In a lifting clamp for steel plate, this block backs the fixed toothed pad and passes the grip force, 21 kN rated and 42 kN at proof load, into two 42CrMo4 side plates 30 mm apart that are hardened after joining. Measured from the pad's axis and the jaw face, each plate has a round-ended pocket 26.2 × 12.2 mm and 3.5 mm deep, upright, centred 14 mm above and 11.5 mm behind. The plates' rear edge lies 36 mm behind the jaw face from 11 mm above the axis upward, 34 mm at the axis and 25 mm at 16 mm below it. The pad, 24.6 mm across and 12.5 mm high, must turn freely and stand 2 mm proud; an M6 × 25 screw holds it, with a locknut 7 mm high that must stay inside the plates' edge. 3,000 a year, used outdoors.

The force must reach the plates close to the pad, through a joint that survives hardening. S355 welds readily and stays soft, so the M6 thread can be tapped after welding. The blank is plasma-cut and its sides are milled to 30 mm.

Tenons of 26 × 12 × 2.5 mm drop into the pockets and place the block. Bevels of 4 mm follow the back, the notch and the foot. The seams round the pad's part alone, about 65 mm a side, see 42,000/(2 × 65 × 4) = 81 MPa on average.

The seat is 25 mm across, which leaves the pad play after the welds have pulled, and 10.5 mm deep, so the pad stands 2 mm proud. Behind it 13.5 mm of steel holds the thread. A notch 10.5 mm deep takes the locknut and keeps the foot inside the plates' curved edge. Above the pad the front is cut back to a 12 mm wall, which saves about 0.19 kg.

The part in CadQuery (millimetres):

```python
"""Pad block. The pad's axis is z, and the face toward the jaw is at 0."""

import cadquery as cq

GAP = 30
EDGE_R = 1.5
SLOT_LEFT = -27.5
BLOCK_BEVEL = 4
BLOCK_W, BLOCK_TOP, NOTCH_TOP, NOTCH_R, PAD_Z = 35, 111, 71, 4, 46
BLOCK_BOTTOM, NOTCH_W, STEP, BLOCK_WALL = 30, 10.5, 76, 12
TENON, TENON_L, TENON_W, TENON_H = cq.Vector(-39, 60), 26, 12, 2.5  # sets the block in a pocket of each plate for welding
SEAT_D, SEAT_DEPTH, NUT_SEAT_D, NUT_SEAT = 25, 10.5, 18, 24  # both seats' floors, from the jaw face
PAD_BOLT_D = 6

block = (
    cq.Workplane("YZ")
    .moveTo(BLOCK_BOTTOM - PAD_Z, NOTCH_W - BLOCK_W)
    .lineTo(BLOCK_BOTTOM - PAD_Z, -EDGE_R)
    .tangentArcPoint((EDGE_R, EDGE_R))
    .lineTo(STEP - PAD_Z, 0)
    .lineTo(STEP - PAD_Z, BLOCK_WALL - BLOCK_W + NOTCH_R)
    .tangentArcPoint((NOTCH_R, -NOTCH_R))
    .lineTo(BLOCK_TOP - PAD_Z, BLOCK_WALL - BLOCK_W)
    .lineTo(BLOCK_TOP - PAD_Z, EDGE_R - BLOCK_W)
    .tangentArcPoint((-EDGE_R, -EDGE_R))
    .lineTo(NOTCH_TOP - PAD_Z, -BLOCK_W)
    .lineTo(NOTCH_TOP - PAD_Z, NOTCH_W - BLOCK_W - NOTCH_R)
    .tangentArcPoint((-NOTCH_R, NOTCH_R))
    .close()
    .extrude(GAP / 2, both=True)
)

# the notch's bevels, which run on from its rounded corner
block = (
    block.edges("%CIRCLE")
    .edges(cq.selectors.BoxSelector((-GAP, 0, -BLOCK_W), (GAP, NOTCH_TOP - PAD_Z, 0)))
    .chamfer(BLOCK_BEVEL)
)

tenon = (
    cq.Workplane("YZ")
    .center(TENON.y - PAD_Z, TENON.x - SLOT_LEFT)
    .slot2D(TENON_L, TENON_W)
    .extrude(GAP / 2 + TENON_H, both=True)
)
back_bevels = (
    cq.Workplane("XZ")
    .pushPoints([(way * GAP / 2, -BLOCK_W) for way in (-1, 1)])
    .polygon(4, 2 * BLOCK_BEVEL)
    .extrude(BLOCK_TOP, both=True)
)
foot_bevels = (  # the foot's bevels
    cq.Workplane("XY")
    .pushPoints([(way * GAP / 2, BLOCK_BOTTOM - PAD_Z) for way in (-1, 1)])
    .polygon(4, 2 * BLOCK_BEVEL)
    .extrude(-BLOCK_W)
)
block = block.union(tenon).cut(back_bevels).cut(foot_bevels)

block = block.copyWorkplane(cq.Workplane("XY")).cboreHole(PAD_BOLT_D, SEAT_D, SEAT_DEPTH)
nut_seat = cq.Workplane("XY", origin=(0, 0, -NUT_SEAT)).circle(NUT_SEAT_D / 2).extrude(-NOTCH_W)

result = block.cut(nut_seat)
```
